Please design the back half of a pool robot's battery pod. The datum is the middle of its joint with the cover; z points toward the cover, y up.

- Cover: a 127 mm round flange with four ears, and M4 threads on a 96 mm square. Its spigot, 109.1 mm inside and 113.6 mm outside, reaches to z -6 and carries a 113 x 2.5 O-ring, squeezed radially.
- Battery: 70 x 56 x 38 mm, centred at y -8, its back at z -25.5 on 3 mm foam squeezed to 2. Its protection board, 50 mm wide and centred, stands 2.8 mm proud of its upper side.
- Two 4 mm cables leave through the back at (0, 33) and (-42, -15), sealed and anchored.
- Robot: stops touch the pod's back at z -30. Two 2.9 mm screws come in along x at z -34, through walls 56.3 mm either side of the middle.
- A 105 mm round lamp carrier stands inside at z 0, keyed at the bottom.

It must stay dry 3 m under water. 20,000 a year.

At 3 m the water presses on the back with 0.03 MPa. A flat 2.5 mm floor of 53 mm radius, held at its rim, then sees about 10 MPa and gives about 1 mm. ABS carries that, and the foam takes up the movement.

A ring-shaped channel takes the cover's spigot. Its outer wall is the O-ring's seat, 117.4 mm across, which leaves 1.9 mm for the 2.5 mm cord. As the squeeze is radial, the seal doesn't depend on a stiff flange. The channel's inner wall rises 3 mm above the joint and centres the lamp carrier.

Ribs hold the battery with 0.3 mm of play. Each cable passes a cup, 8 mm wide and 10 mm deep, that is filled with resin. The cups open to the water, so pressure pushes the resin into its seat.

Two lugs behind the back take the side screws. It is injection moulded, parted at the flange's face, and only those screw holes need side pins.

CAD program (CadQuery, mm):

```python
"""Pod shell."""

from math import hypot, sqrt
import cadquery as cq

SIDES = (-1, 1)
WALL = 2.5
DRAFT, RIB_DRAFT = 1, 0.6
PILOT = {2.9: 2.3, 3.5: 2.8, 4.2: 3.3}  # for thread-forming screws
CLEAR = {2.9: 3.2, 3.5: 3.9, 4: 4.5, 4.2: 4.6}  # for screws that pass through, M4 among them
RING_CORD = 2.5
GROOVE_W = 3.4
GROOVE_DEPTH = 1.9
CABLE_D = 4
POT_D = 8
POT_L = 10
POT_FLOOR = 2
POD_R = 63.5
POD_PITCH = 96
POD_EAR_R = 6
POD_RING, POD_BORE_R, POD_DEPTH, POD_FLANGE = 113, 54.5, 30, 4
SPIGOT_R, SPIGOT_L, GLAND_L = (POD_RING + RING_CORD - GROOVE_DEPTH) / 2, 6, GROOVE_W  # the ring is squeezed radially, so the flanges may flex
PACK = (70, 56, 38)
PACK_Y = -8
POD_CABLES = ((0, 33), (-42, -15))
POD_LUG_X, POD_LUG_Z = 56, -34


def pad(x0, x1, y0, y1, z0, z1, r=0):
    """A rectangular boss, at its full size at z0."""
    sketch = cq.Sketch().rect(abs(x1 - x0), abs(y1 - y0))
    if r:
        sketch = sketch.vertices().fillet(r)
    return (
        cq.Workplane("XY", origin=((x0 + x1) / 2, (y0 + y1) / 2, z0))
        .placeSketch(sketch)
        .extrude(z1 - z0, taper=RIB_DRAFT)
    )


def peg(d, z0, z1, draft=RIB_DRAFT, at=((0, 0),)):
    """Round bosses or holes, d across at z0."""
    return (
        cq.Workplane("XY", origin=(0, 0, z0))
        .pushPoints(list(at))
        .circle(d / 2)
        .extrude(z1 - z0, taper=draft)
    )


def spun(*corners):
    """Revolves (r, z) corners about the z axis."""
    return cq.Workplane("XZ").polyline(corners).close().revolve(360, (0, 0, 0), (0, 1, 0))


def pod_outline():
    """The pod's flange: a circle with four square ears."""
    ear, edge, r = POD_PITCH / 2, POD_PITCH / 2 + POD_EAR_R, 8
    # centre of the fillet between the circle and an ear, and where it meets the circle
    cx = edge + r
    cy = sqrt((POD_R + r) ** 2 - cx**2)
    tx, ty = (c * POD_R / hypot(cx, cy) for c in (cx, cy))

    flange = cq.Workplane("XY").moveTo(tx, -ty)
    for c, s in ((1, 0), (0, 1), (-1, 0), (0, -1)):

        def turn(x, y):
            return (c * x - s * y, s * x + c * y)

        flange = (
            flange.threePointArc(turn(POD_R, 0), turn(tx, ty))
            .tangentArcPoint(turn(edge, cy), relative=False)
            .lineTo(*turn(edge, ear))
            .tangentArcPoint(turn(ear, edge), relative=False)
            .lineTo(*turn(cy, edge))
            .tangentArcPoint(turn(ty, tx), relative=False)
        )
    return flange.close()


POD_EARS = [(a * POD_PITCH / 2, b * POD_PITCH / 2) for a in SIDES for b in SIDES]


def make_pod_shell():
    back, gland, floor, (w, h, _) = WALL - POD_DEPTH, SPIGOT_R + GROOVE_DEPTH, -SPIGOT_L - 0.2, PACK
    shell = pod_outline().extrude(-POD_FLANGE, taper=DRAFT)
    shell = shell.union(peg(2 * (POD_BORE_R + WALL - 0.6), -1, -POD_DEPTH))
    # a channel for the cover's spigot and its O-ring; the inner wall centres cover and carrier
    shell = shell.union(
        spun(
            (0, 3),
            (POD_BORE_R, 3),
            (POD_BORE_R, -1),
            (gland + WALL - 0.2, -1),
            (gland + WALL - 0.3, -GLAND_L - 1.6),
            (SPIGOT_R + 1.6, floor - 2.2),
            (0, floor - 2.2),
        )
    )
    shell = shell.cut(
        spun(
            (POD_BORE_R - 0.48, 4),
            (POD_BORE_R - 0.36, floor),
            (SPIGOT_R + 0.35, floor),
            (SPIGOT_R + 0.4, -GLAND_L),
            (gland, -GLAND_L),
            (gland, -0.8),
            (gland + 0.4, 0),
            (gland + 0.4, 4),
        )
    )
    shell = shell.cut(peg(2 * (POD_BORE_R - 1.6), 3, back))
    shell = shell.cut(peg(2 * (POD_BORE_R - 1.3), 3, 2, 30))

    for s in SIDES:
        # cradle for the battery, seats for the carrier, lugs for the side screws
        for y in (PACK_Y - 17, PACK_Y + 17):
            shell = shell.union(
                pad(s * (w / 2 + 0.3), s * sqrt((POD_BORE_R - 0.5) ** 2 - y * y), y - 1, y + 1, back - 1, 0)
            )
        for x, y0, y1 in ((18, PACK_Y - h / 2 - 0.3, -51), (30, PACK_Y + h / 2 + 0.3, 45)):
            shell = shell.union(pad(s * x - 1, s * x + 1, y0, y1, back - 1, 0))
        shell = shell.union(
            pad(s * (POD_LUG_X - 11), s * POD_LUG_X, -3.5, 3.5, -POD_DEPTH + 1, POD_LUG_Z - 3.5, 1)
        )
    shell = shell.union(pad(-1, 1, -POD_BORE_R + 1, -POD_BORE_R + 6, back - 1, 3))  # key for the carrier

    # cups round the cables, open to the water, so that the pressure seats the resin in them
    end = -POD_DEPTH + POT_L + POT_FLOOR
    shell = shell.union(peg(POT_D + 4.2, -POD_DEPTH + 1, end, at=POD_CABLES))
    shell = shell.cut(peg(POT_D, -POD_DEPTH, -POD_DEPTH + POT_L, at=POD_CABLES))
    shell = shell.cut(peg(CABLE_D + 0.2, -POD_DEPTH, end, 0, POD_CABLES))

    shell = shell.cut(peg(CLEAR[4], 1, -POD_FLANGE - 1, 0, POD_EARS))
    for s in SIDES:
        shell = shell.cut(
            cq.Workplane("YZ", origin=(s * (POD_LUG_X + 1), 0, POD_LUG_Z))
            .circle(PILOT[2.9] / 2)
            .extrude(-s * 10)
        )
    return shell


result = make_pod_shell()
```
